This part closes the chassis of a mobile robot and carries its trunk. Coordinates are x sideways and y rearward from the drive axle's middle. Below it stand M6-tapped posts and rods at (±145, -105), (±98, 108), (±140, ±52) and (±136, 184). Above, four M6 posts at (±125, -117) and (±125, 150) carry 55 kg, plus a 100 N push rearward, 0.82 m up. Wheel springs press up round the four rods with 79 N each. Covers are held by M4 screws at (±172, 30) and (±172, 120) and M4 studs at (±172, -16). A lidar at (0, -165) has M3 threads on a 44 mm square and a lead below. A connector collar, 62 x 31 mm, sits at (0, 162) with M4 screws 36 mm either side. A 20 mm drain pipe ends at (-104, -62). Room is 410 x 475 mm with rounded corners. Disinfectant drips on it; 120 a year.

Everything here is a flat pattern of holes, so the part is a laser-cut plate. The small holes are drilled or tapped in a jig, and powder coat protects the mild steel from drips.

The trunk's posts set the thickness. Weight gives 135 N a post, and the push adds 100 × 0.82 / 0.267 / 2 = 154 N. The farthest post stands 36 mm from its nearest support. Taken as a cantilever strip 60 mm wide and 4 mm thick, that gives 289 × 36 / 160 = 65 MPa, well under the steel's 235. Four millimetres also gives the M4 cover screws more than five turns of thread, so no nuts are needed under a closed roof.

The outline is 380 x 426 mm with 90 mm corners, which follow the cover's round plan. M6 holes are 6.6 mm, and the collar's opening is 0.6 mm longer and wider than the collar.

The model, in build123d:

```python
"""Roof plate."""

from build123d import *

WALL = 3  # of the vacuum-formed shells
BASE_TOP = 236
NOSE_STUDS = [(-172, -16), (172, -16)]


def both(x, *ys):
    """Points on the left and on the right, at each y."""
    return [(side * x, y) for side in (-1, 1) for y in ys]


def about(centres, offsets):
    return [(x + u, y + v) for x, y in centres for u, v in offsets]


CLEAR = {3: 3.4, 4: 4.5, 5: 5.5, 6: 6.6, 10: 11}  # clearance holes, ISO 273 medium
CARRIER_X = 140
ROD_Y = 52
REAR_CASTORS = both(136, 184)
ROOF, ROOF_T = (380, 426, 2, 90), 4
ROOF_TOP = BASE_TOP - WALL
BASE_POSTS, GAP_POSTS, SHELL_SCREWS = both(145, -105) + both(98, 108), both(125, -117, 150), both(172, 30, 120)
RODS = both(CARRIER_X, -ROD_Y, ROD_Y)
LIDAR_Y = -165
LIDAR_HOLES = both(22, -22, 22)
LIDAR_LEAD_D = 14
LOOM_Y = 162
CONNECTOR_SCREWS = both(36, 0)
CONNECTOR_SPIGOT = (62, 31, 5)
CONNECTOR_PLAY = 0.6
DOWNPIPE_AT, DOWNPIPE_FOOT = (-104, -62), 50
DOWNPIPE = (20, 1.5, ROOF_TOP - DOWNPIPE_FOOT)
PLATE_PLAY = 0.4


def holes(points, d):
    with Locations(*points):
        Circle(d / 2, mode=Mode.SUBTRACT)


def outline(size, mode=Mode.ADD):
    """A plate's outline from its width, length, middle and corner."""
    with Locations((0, size[2])):
        RectangleRounded(size[0], size[1], size[3], mode=mode)


ROOF_SCREWS = BASE_POSTS + RODS + REAR_CASTORS
SOCKET_SCREWS = about([(0, LOOM_Y)], CONNECTOR_SCREWS)

with BuildPart() as plate:
    with BuildSketch():
        outline(ROOF)
        with Locations((0, LOOM_Y)):
            RectangleRounded(*(side + CONNECTOR_PLAY for side in CONNECTOR_SPIGOT[:2]), 4, mode=Mode.SUBTRACT)
        holes(SOCKET_SCREWS, CLEAR[4])
        holes([DOWNPIPE_AT], DOWNPIPE[0] + PLATE_PLAY)
        holes(ROOF_SCREWS + GAP_POSTS, CLEAR[6])
        holes(about([(0, LIDAR_Y)], LIDAR_HOLES), CLEAR[3])
        holes([(0, LIDAR_Y)], LIDAR_LEAD_D)
        holes(SHELL_SCREWS + NOSE_STUDS, 4)
    extrude(amount=ROOF_T)

result = plate.part
```
